Front half of a toy robot's hollow head. x is sideways and y forward from the neck's axis; z is height above the table.

- Rear shell: joint at y = 2, head there 56.6 wide, z = 44.6 to 91.5. Its lip, set in 0.95, reaches 1.2 forward. 2 x 8 mm screws come from behind at x = ±18, z = 50.2 and 83.8. Three 1.2 mm ribs reach forward to y = 10.15 behind the visor's tabs: at x = 0, z = 82.2 to 87.4, and at x = ±14.4, z = 51.2 to 55.9.
- Visor, from behind: 48.6 wide, z = 54 to 83.7. Three 1.2 mm tabs with 1.7 mm holes at (0, 85.8) and (±13.3, 51.9), backs at y = 10.2.
- Neck: collar radius 12.3; flange radius 13.9, z = 49 to 50.8, on a 24 x 1 O-ring squeezed 0.15. A 2.6 mm lug reaches y = 15.35; stop it at 30 degrees.
- Trapped in the joint by 3 mm tabs: crown, 22.2 x 13.7, front at y = 11.4, underside at z = 89.4, legs at x = 9.9 to 11.1, tabs under z = 88; ears, 16.3 x 14.6 at z = 64, fronts at y = 7.1, backs at x = 26.3, legs 6.6 to 7.8 above and below, tabs inside x = 25.1.
- Loads: 70 N upward, 0.34 N·m twist.
- 200,000 a year.

Everything that meets this shell arrives from behind or lies across the joint. So I part the ABS moulding at the joint and let every bed, slot and boss open toward it. No slide is needed, even for the neck, because this shell holds only the front of its hole and of the ring's groove.

The wall is 1.6 mm. At the joint a 0.9 mm outer lip laps over the rear shell's.

An upward pull presses the shelf against the neck's flange and tries to spread the shells. The lower screw bosses stand beside the neck at the flange's height, where they hold the shells shut.

The twist ends on two ribs, 8.7 mm either side of the middle. The lug meets them 12.5 mm from the axis, so 0.34 N·m makes 27 N. A 1.2 mm rib alone would take that in bending, so each has a buttress behind it.

Three 1.6 mm pegs place the visor's tabs on seats 11.4 mm ahead of the axis. The pegs are only 1 mm high and end at y = 10.4, 0.2 mm inside the tabs' holes, because the rear shell's ribs stand right behind the tabs. Pegs 1.6 mm high would end at y = 9.8, 0.35 mm into those ribs, and the shells couldn't close.

CAD program (FreeCAD, mm):

```python
"""Face shell. Here y runs backward: the face looks toward -y, and the joint lies at y = -2."""

import FreeCAD as App
import Part
from FreeCAD import Vector
import math

FINE_DRAFT = 0.8
RIB = 1.2
PLAY = 0.1  # a side, between mouldings that sit in each other
RING_CORD = 1
PILOT = 1.6
BOSS = 4.4
SEAM, LAP, LIP, HEAD_MID, HEAD_WALL = -2, 1.2, 0.9, 65, 1.6
FACE_RINGS = [(SEAM, 28.3, 44.6, 91.5, 2.6, 4.2, 0, 0), (-11.7, 27.9, 45.2, 91.1, 2.7, 3.6, 0.4, 1.2), (-19.7, 27.1, 48.1, 89.9, 2.9, 3.3, 0.8, 5.7),
              (-22.4, 26.3, 51.8, 86.8, 3.2, 3.9, 0.95, 3.4), (-22.7, 24.9, 53.6, 84, 3.8, 4.4, 1, 0), (-22.5, 22.5, 55.5, 81.5, 3.8, 4.2, 1, 0), (-22.4, 19, 57.5, 78, 3.6, 3.6, 0.9, 0),
              (-22.4, 16, 59, 75, 3.4, 3.4, 0, 0)]
FACE_APEX, FACE_RX, FACE_RZ = 61, 40, 58  # the face falls back from this height with these radii
PEAK_FROM, PEAK_FULL = 33, 44  # degrees up the ring between which the peak grows out
WINDOW_ARCS = [[(0, 83.7), (9, 83.2), (17.2, 81.6)], [(17.2, 81.6), (20, 80.1), (21.8, 77.6)], [(21.8, 77.6), (24.2, 69.5), (24.3, 60.4)],
               [(24.3, 60.4), (20.5, 58.7), (18.6, 54.7)], [(18.6, 54.7), (9, 54.2), (0, 54)]]
HEAD_FRONT = -24
HEAD_SCREWS = [(s * 18, z) for z in (83.8, 50.2) for s in (1, -1)]
EAR_Y = 0.7
EAR_Z = 64
EAR_BACK = 26.3
EAR_FOOT = (-7.8, 7.3, 2.3)  # front, half height in front, corner
EAR_LEG = EAR_FOOT[1] + 0.5  # half height over the steps at the seam
EAR_PAD, EAR_TAB, TAB_WIDE = 25.2, 9.5, 3
CROWN_EDGE = [(4.8, -11.4), (11.1, SEAM - TAB_WIDE / 2), (11.1, SEAM + TAB_WIDE / 2), (8.5, 2.3)]
CROWN_BACK, CROWN_PAD, CROWN_TAB = 89.4, 88.1, 12.6
VISOR_BACK, VISOR_PEG = -10.2, 1.6
VISOR_TABS = [(0, 85.8), (13.3, 51.9), (-13.3, 51.9)]
NECK_R = 12.2
NECK_Z = 43.2
FLANGE_R = 13.9
FLANGE_Z = 49
FLANGE_T = 1.8
NECK_RIB_X, NECK_RIB_OVER, NECK_BUTTRESS = 8.7, 3, 2.2
NECK_SHELF, SHELF_DRAFT, NECK_SQUEEZE = 14.6, 0.5, 0.15  # the shelf under flange and ring: half width; the ring's least squeeze


def polar(r, degrees):
    return r * math.cos(math.radians(degrees)), r * math.sin(math.radians(degrees))


def bar(u0, u1, v0, v1, y):
    """A rectangle by its edges, standing at y."""
    return Part.makePolygon([Vector(u, y, v) for u, v in ((u0, v0), (u1, v0), (u1, v1), (u0, v1), (u0, v0))])


def drafted(profile, length, taper):
    """A standing profile drawn along y; it narrows with a positive taper."""
    end = profile.makeOffset2D(-abs(length) * math.tan(math.radians(taper)), 2)
    end.translate(Vector(0, length, 0))
    return Part.makeLoft([profile, end], True, True)


def outline(points, grow=0):
    wire = Part.makePolygon([*points, points[0]])
    return Part.Face(wire.makeOffset2D(grow, 2) if grow else wire)


def mirrored(shape):
    return shape.mirror(Vector(0, 0, 0), Vector(1, 0, 0))


def between(rows, steps):
    """Rows on smooth curves that pass through the given ones and never overshoot them."""
    rates = [[v - u for u, v in zip(a, b)] for a, b in zip(rows, rows[1:])]
    slopes = [rates[0], *([2 * p * q / (p + q) if p * q > 0 else 0 for p, q in zip(a, b)] for a, b in zip(rates, rates[1:])), rates[-1]]
    out = []
    for k in range(len(rates)):
        for t in (i / steps for i in range(steps)):
            out.append([(1 + 2 * t) * (1 - t) ** 2 * a + t * (1 - t) ** 2 * p + t * t * (3 - 2 * t) * b + t * t * (t - 1) * q
                        for a, b, p, q in zip(rows[k], rows[k + 1], slopes[k], slopes[k + 1])])
    return [*out, list(rows[-1])]


def oval(degrees, fullness):
    """A point of the unit oval: fullness 2 is a circle, 4 nearly a square."""
    c, s = polar(1, degrees)
    r = (abs(c) ** fullness + abs(s) ** fullness) ** (-1 / fullness)
    return r * c, r * s


def half_ring(point, start, count):
    """A smooth edge through point(angle) over half a turn."""
    step = 180 / count
    first, last = [(point(a + 0.5) - point(a - 0.5)) * step for a in (start, start + 180)]
    points = [point(start + k * step) for k in range(count + 1)]
    # the cubic spline's rates at the points, from the rates at its ends
    sweep = [(first, 0)]
    for p, q in zip(points, points[2:]):
        a, b = sweep[-1]
        b = 1 / (4 - b)
        sweep.append((((q - p) * 3 - a) * b, b))
    rates = [last]
    for a, b in reversed(sweep):
        rates = [a - rates[0] * b, *rates]
    poles = [points[0], points[0] + first * (1 / 3)]
    for k in range(1, count):
        poles.append(points[k] * 2 - points[k + 1] + (rates[k] * 2 + rates[k + 1]) * (1 / 3))
    poles += [points[-1] - last * (1 / 3), points[-1]]
    spline = Part.BSplineCurve()
    spline.buildFromPolesMultsKnots(poles, [4] + [1] * (count - 1) + [4], [float(k) for k in range(count + 1)], False, 3)
    return spline.toShape()


def head_ring(row, depth=0, length=1, count=16):
    """One ring of the head, drawn depth under the skin; length: from the seam to that end of the head."""
    y, half, low, high, above, below, curve, peak = row
    _, widest, lowest, highest = FACE_RINGS[0][:4]

    def point(degrees):
        upper = polar(1, degrees)[1] > 0
        c, s = oval(degrees, above if upper else below)
        x, z = half * c, HEAD_MID + s * (high - HEAD_MID if upper else HEAD_MID - low)
        t = min(max((90 - abs(degrees - 90) - PEAK_FROM) / (PEAK_FULL - PEAK_FROM), 0), 1)
        at = y + curve * (x ** 2 / FACE_RX + (z - FACE_APEX) ** 2 / FACE_RZ) / 2 - peak * (1 - depth / 2.4) * t * t * (3 - 2 * t)
        tall = highest - HEAD_MID if upper else HEAD_MID - lowest
        return Vector(x * (1 - depth / widest), at + (SEAM - y) * depth / length, HEAD_MID + (z - HEAD_MID) * (1 - depth / tall))
    return Part.Wire([half_ring(point, 0, count), half_ring(point, 180, 16)])


def face_body(depth=0):
    """The head before the seam, or the room that lies depth inside it."""
    rows = [(SEAM + bool(depth), *FACE_RINGS[0][1:]), *FACE_RINGS[1:]]
    rings = [head_ring(r, depth, SEAM - FACE_RINGS[-1][0], 54) for r in between(rows, 4)]
    return Part.makeLoft(rings, True, False, False, 8)


def lap_plug(depth):
    """What lies inside the lapped joint of the two shells."""
    return Part.Face(head_ring(FACE_RINGS[0], depth, math.inf)).extrude(Vector(0, -LAP, 0))


def window_plug():
    """The visor's outline, drawn back through the face shell."""
    arcs = WINDOW_ARCS + [[(-x, z) for x, z in reversed(arc)] for arc in reversed(WINDOW_ARCS)]
    edges = [Part.Arc(*[Vector(x, HEAD_FRONT, z) for x, z in arc]).toShape() for arc in arcs]
    return drafted(Part.Wire(edges), SEAM + 1 - HEAD_FRONT, -FINE_DRAFT)


def ear_foot(grow=0):
    """The ear where it meets the head, with its steps at the seam."""
    front, tall, corner = EAR_FOOT
    seam = SEAM - EAR_Y
    upper = [(front, tall - corner), (front + corner, tall), (seam - TAB_WIDE / 2, tall), (seam - TAB_WIDE / 2, EAR_LEG), (seam + TAB_WIDE / 2, EAR_LEG)]
    points = upper + [(u, -v) for u, v in reversed(upper)]
    return outline([Vector(EAR_PAD - 1, EAR_Y + u, EAR_Z + v) for u, v in points], grow)


def crown_outline(grow=0):
    points = [(-x, y) for x, y in reversed(CROWN_EDGE)] + CROWN_EDGE
    return outline([Vector(x, y, CROWN_PAD - 1) for x, y in points], grow)


def seam_recesses(grow=PLAY):
    """The beds of ears and crown, with draft toward the seam."""
    y = SEAM + LAP + 1
    ear_floor = drafted(bar(EAR_BACK - 0.05 - grow, 40, EAR_Z - 12, EAR_Z + 12, y), -16, FINE_DRAFT)
    crown_floor = drafted(bar(-15, 15, CROWN_BACK - 0.05 - grow, 100, y), -16, FINE_DRAFT)
    ear = ear_foot(grow).extrude(Vector(8, 0, 0)).common(ear_floor)
    crown = crown_outline(grow).extrude(Vector(0, 0, 8)).common(crown_floor)
    return [ear, mirrored(ear), crown]


def ring_seat():
    """The half-round groove in which the neck's ring lies, open toward the seam"""
    r, floor = NECK_R + RING_CORD + 2 * PLAY, FLANGE_Z - RING_CORD + NECK_SQUEEZE
    seat = Part.makeCylinder(r, 2, Vector(0, 0, floor - 1))
    return seat.common(drafted(bar(-2 * r, 2 * r, floor - 0.04, FLANGE_Z + 5, SEAM + LAP + 2), -2 * r, SHELF_DRAFT))


def seam_fillings():
    """Pads under ears and crown, the shelf under the neck's flange and ring, and the ribs over the flange"""
    y = SEAM + LAP + 2
    crown_pad = drafted(bar(-CROWN_TAB - 0.6, CROWN_TAB + 0.6, CROWN_PAD, 95, y), -30, -FINE_DRAFT)
    start = math.sqrt(NECK_R ** 2 - (NECK_RIB_X + RIB) ** 2)
    strike = math.sqrt(FLANGE_R ** 2 - NECK_RIB_X ** 2)
    others = []
    for s in (1, -1):
        others.append(drafted(bar(s * EAR_PAD, s * 32, EAR_Z - EAR_TAB - 0.6, EAR_Z + EAR_TAB + 0.6, y), -30, -FINE_DRAFT))
        others.append(drafted(bar(s * (NECK_RIB_X + 0.05), s * (NECK_RIB_X + RIB), 42, FLANGE_Z + FLANGE_T + NECK_RIB_OVER, -start), -15, -FINE_DRAFT))
        # buttresses where the neck's lug strikes
        others.append(drafted(bar(s * (NECK_RIB_X + 0.5), s * (NECK_RIB_X + NECK_BUTTRESS), 42, FLANGE_Z + FLANGE_T + 1, -strike), -11, -FINE_DRAFT))
    deep = math.sqrt((FLANGE_R + PLAY) ** 2 - NECK_RIB_X ** 2)
    flange_room = Part.makeBox(2 * FLANGE_R, deep, FLANGE_Z + FLANGE_T - 40, Vector(-FLANGE_R, -deep, 40))
    shelf = drafted(bar(-NECK_SHELF, NECK_SHELF, 42, FLANGE_Z - 3.5 * PLAY, y), -22, -SHELF_DRAFT)
    return crown_pad.multiFuse(others).cut(flange_room).fuse(shelf).cut(ring_seat())


def seam_holes():
    """The neck's hole, and the slots for the tabs of ears and crown."""
    neck = Part.makeCylinder(NECK_R + 2 * PLAY, FLANGE_Z - NECK_Z, Vector(0, 0, NECK_Z))
    wide = TAB_WIDE + 2 * PLAY
    y = SEAM - wide / 2
    ear = Part.makeBox(EAR_BACK + 0.5 - (EAR_PAD - 2), wide, 2 * (EAR_LEG + PLAY), Vector(EAR_PAD - 2, y, EAR_Z - EAR_LEG - PLAY))
    crown = Part.makeBox(RIB + 2 * PLAY, wide, CROWN_BACK + 0.5 - (CROWN_PAD - 2), Vector(CROWN_EDGE[1][0] - RIB - PLAY, y, CROWN_PAD - 2))
    return [neck, ear, mirrored(ear), crown, mirrored(crown)]


def screw_boss(x, z):
    """A round boss with a web to the head's wall."""
    y, r, half = SEAM + 2, BOSS / 2, BOSS / 2 - 0.3
    way = math.copysign(1, z - HEAD_MID)
    near, far = z + way * math.sqrt(r ** 2 - half ** 2), z + way * 8
    points = [Vector(x + half, y, near), Vector(x + half, y, far), Vector(x - half, y, far), Vector(x - half, y, near)]
    arc = Part.Arc(points[-1], Vector(x, y, z - way * r), points[0]).toShape()
    return drafted(Part.Wire([*Part.makePolygon(points).Edges, arc]), -24, -FINE_DRAFT)


def visor_seat(x, z):
    way = math.copysign(1, z - HEAD_MID)
    return drafted(bar(x - 1.3, x + 1.3, z - way * 2.5, z + way * 8, VISOR_BACK - RIB), -13, -FINE_DRAFT)


room = face_body(HEAD_WALL).cut(seam_fillings())
room = room.cut([screw_boss(x, z) for x, z in HEAD_SCREWS])  # screw bosses
room = room.cut([visor_seat(x, z) for x, z in VISOR_TABS])  # seats of the visor's tabs

shell = face_body().cut(room)
shell = shell.cut(window_plug())
shell = shell.cut(lap_plug(LIP))
shell = shell.cut(seam_recesses())
shell = shell.cut(seam_holes())
# the pegs end inside the tabs' holes, clear of the rear shell's ribs
pegs = [Part.makeCylinder(VISOR_PEG / 2, RIB - 2 * PLAY, Vector(x, VISOR_BACK - RIB, z), Vector(0, 1, 0)) for x, z in VISOR_TABS]
shell = shell.multiFuse(pegs)
pilot = (PILOT + PLAY) / 2
pilots = [Part.makeCone(pilot, pilot - 7 * math.tan(math.radians(FINE_DRAFT)), 7, Vector(x, SEAM - LAP, z), Vector(0, -1, 0)) for x, z in HEAD_SCREWS]
shell = shell.cut(pilots)

result = shell.removeSplitter()
Part.show(result)
```
